Each landing leg of a drone unplugs by hand. This part ends the leg's carbon strut and seats it in a metal socket on the body.

- Datum: the strut's upper end, z up its axis. The strut is 25 mm outside and 22 mm in the bore.
- The socket's mouth is at z 3. Its bore starts as a cone, radius 12.1 narrowing to 11.3 over 3 mm, then tapers at 0.8° for 30 mm more. A keyway 6.06 wide and 5.3 deep on one side sets the leg's heading.
- A locking sleeve of 14.25 mm inner radius slides over the joint. Its lip, at z −1.2 and open to radius 12.8, pushes up through an O-ring of 1.5 mm cord.
- Landing: 145 N upward at the skid, 244 mm below the datum, with the strut leaning 24°.
- Outdoors, wet and gritty. 30,000 a year.

The landing load bends the plug with 145 x sin 24° x 244 = 14.4 N m. At the strut's end the section is 21.9 mm outside and 16.5 mm inside, which gives 20 MPa. PA6-GF30 bears about 110 MPa, so a moulding will do.

The cone does the locating. It seats while the 28 mm flange is still 0.5 mm short of the socket's mouth, so the flange can't hold the joint open. Above it the pilot has 0.2 mm of clearance, except at four narrow ribs that come within 0.03 mm of the bore and stop the leg rocking. A 6 mm key sets the heading.

Below the flange a 32 mm spigot is bonded into the strut. The flange leaves the O-ring 1.2 mm of height, a squeeze of a fifth. The hollow core keeps most of the wall between 2 and 3 mm thick, and widens toward both ends so that two cores can draw.

CAD program (FreeCAD, mm):

```python
"""Leg plug. Bonded into the strut. Its cone seats in the socket's mouth before its flange can, and four narrow ribs, 0.03 short of the bore, steady its pilot."""

import math
import FreeCAD as App
import Part
from FreeCAD import Vector

STRUT_END = 244
SOCKET_MOUTH = 247


def pad(u0, u1, width, start, end, draft):
    """Extrudes a rectangle, centred on the x axis, from start to end along z, narrowing by the draft as it goes."""
    inset = (end - start) * math.tan(math.radians(draft))
    half = width / 2
    prism = Part.makeWedge(u0, start, -half, -half + inset, u0 + inset,
                           u1, end, half, half - inset, u1 - inset)
    return prism.rotated(Vector(0, 0, 0), Vector(1, 0, 0), 90)


def turned(profile):
    """Revolves a profile of (radius, height) about z."""
    points = [Vector(r, 0, z) for r, z in profile]
    face = Part.Face(Part.makePolygon(points + points[:1]))
    return face.revolve(Vector(0, 0, 0), Vector(0, 0, 1), 360)


def leg_seat(depth, play=0):
    """A point (radius, depth) of the socket's bore: a 15 degree cone 3 deep, then a slight taper."""
    return 11.3 - play + (3 - depth) * math.tan(math.radians(15 if depth < 3 else 0.8)), depth


mouth = SOCKET_MOUTH - STRUT_END
seat = [(r, mouth + depth) for r, depth in (leg_seat(-0.5), leg_seat(2.9), leg_seat(3.5, 0.2), leg_seat(29, 0.2))]
plug = turned([(8.8, -32), (10.2, -32), (10.68, -31), (10.97, 0), (14, 0), (14, mouth - 0.5), *seat, (10.3, 33), (8.8, 33), (8.2, 1.5)])
key = pad(10, 13.6, 6, mouth - 0.5, mouth + 4.6, 1.5)
rib = pad(9.6, leg_seat(3, 0.03)[0], 1.4, mouth + 3, mouth + 29, 0.8)
ribs = [rib.rotated(Vector(0, 0, 0), Vector(0, 0, 1), angle) for angle in (45, 135, 225, 315)]

result = plug.multiFuse([key, *ribs]).removeSplitter()
Part.show(result)
```
